The hatch of a small submersible swings on one pin, which stays in salt water and must still come out years later.

- Hatch barrel: 258 mm long, bore 20.5 mm, centred on the pin.
- Two fixed lugs, 16 mm thick, with 20.2 mm holes. Their inner faces are 259 mm apart and their outer faces 291 mm.
- Each end is held by an M12 self-locking nut, 14.4 mm high, on a washer of 13 × 37 × 3 mm.
- The hatch turns 100° by hand and must not be clamped by the nuts.
- Load: about 2.5 kN across the pin, from hatch weight and counterbalance springs.
- Lugs and barrel are painted structural steel.
- The pin goes in from one side. Quantity: one a year.

Strength is no issue: 2.5 kN shared by two sections of 314 mm² is 4 MPa in shear. Bending counts for more. With the load spread evenly along the barrel, and the lugs' middles 275 mm apart, it is 91 N m on a section modulus of 785 mm³, or 116 MPa, against a yield of about 205 MPa. The stiff barrel bears mostly near its ends, so the true figure is lower. Corrosion decides the material, so the pin is 316, turned from both ends. That alone does not keep it loose: the lugs' steel bores have only 0.1 mm a side, too little for paint, and their rust would fill that gap and lock the pin. Pack all the bores with waterproof grease at assembly, and draw the pin once a year to clean and grease it again. Dog the hatch shut first, and leave it so until the pin and its nuts are back: the springs are wound up when it is shut, and with no pin they would throw its hinge side up.

The body is 20 mm, which runs free in both bores. It has no head, so it can be drawn out to either side. Its shoulders are 291.6 mm apart, 0.6 more than the lugs measure over their outer faces. The washers tighten against the pin and not against the lugs, and the hinge stays free however hard the nuts are pulled.

Beyond each shoulder, a 12 mm neck 2 mm long centres the washer. A thread relief and the M12 thread follow. The thread ends 21 mm from the shoulder, which leaves 3.6 mm showing past washer and nut, enough for the locking ring to grip.

The model, in build123d:

```python
"""Hinge pin."""

from build123d import *

COARSE = {3: 0.5, 4: 0.7, 5: 0.8, 6: 1.0, 8: 1.25, 10: 1.5, 12: 1.75, 16: 2.0, 20: 2.5}
DRILL_POINT = 0.3  # length of a drill's point, in diameters
PIN_NECK = 2
PIN_THREAD_L = 19
HINGE_PIN_D = 20
BARREL_L = 258
HINGE_SPAN = BARREL_L + 1
HINGE_LUG_T = 16


def thread_end(d, z, length):
    """From a shoulder at z: a relief, the thread and its chamfer."""
    root, pitch = d / 2 - round(0.7 * COARSE[d], 1), COARSE[d]
    return [(root, z), (root, z + 3), (d / 2, z + 3), (d / 2, z + length - pitch), (d / 2 - pitch, z + length), (0, z + length)]


def pin_end(z):
    return [(6, z), (6, z + PIN_NECK), *thread_end(12, z + PIN_NECK, PIN_THREAD_L)]


HINGE_GRIP = HINGE_SPAN + 2 * HINGE_LUG_T + 0.6
HINGE_PIN = [(HINGE_PIN_D / 2, HINGE_GRIP / 2 - 0.5), (HINGE_PIN_D / 2 - 0.5, HINGE_GRIP / 2), *pin_end(HINGE_GRIP / 2)]
HINGE_PIN = [(r, -z) for r, z in HINGE_PIN[::-1]] + HINGE_PIN
CUT = Mode.SUBTRACT


def outline(points, plane=Plane.XY):
    """A sketch through points (u, v) or (u, v, corner radius)."""
    with BuildSketch(plane) as sketch:
        Polygon(*[p[:2] for p in points], align=None)
        for u, v, r in (p for p in points if len(p) == 3):
            fillet(sketch.vertices().sort_by_distance((u, v, 0))[0], r)
    return sketch.sketch


def turn(profile, mode=Mode.ADD):
    revolve(outline(profile, Plane.XZ), Axis.Z, mode=mode)


def pilot(hole):
    """Diameter and full depth of the drill that makes a hole."""
    pitch = hole.pitch or COARSE.get(hole.d)
    return {"tap": lambda: (round(hole.d - pitch, 1), hole.depth + 2 * pitch), "ream": lambda: (hole.d - 0.3, hole.depth)}.get(hole.how, lambda: (hole.d, hole.depth))()


def drill(holes):
    for hole in holes:
        (d, depth), r = pilot(hole), hole.d / 2
        mouth = [(hole.sink / 2, 0), (r, hole.sink / 2 - r)] if hole.sink else [(r, 0)]
        core = [(d / 2, hole.depth), (d / 2, depth)] if hole.how == "tap" else []
        tip = (0, depth + DRILL_POINT * d * (hole.how != "flat"))
        with BuildPart() as tool:
            turn([(0, 0), *mouth, (r, hole.depth), *core, tip])
        add(Plane(hole.at, z_dir=hole.along) * tool.part, mode=CUT)


profile = HINGE_PIN
holes = ()

with BuildPart() as p:
    turn(profile)
    drill(holes)

result = p.part
```
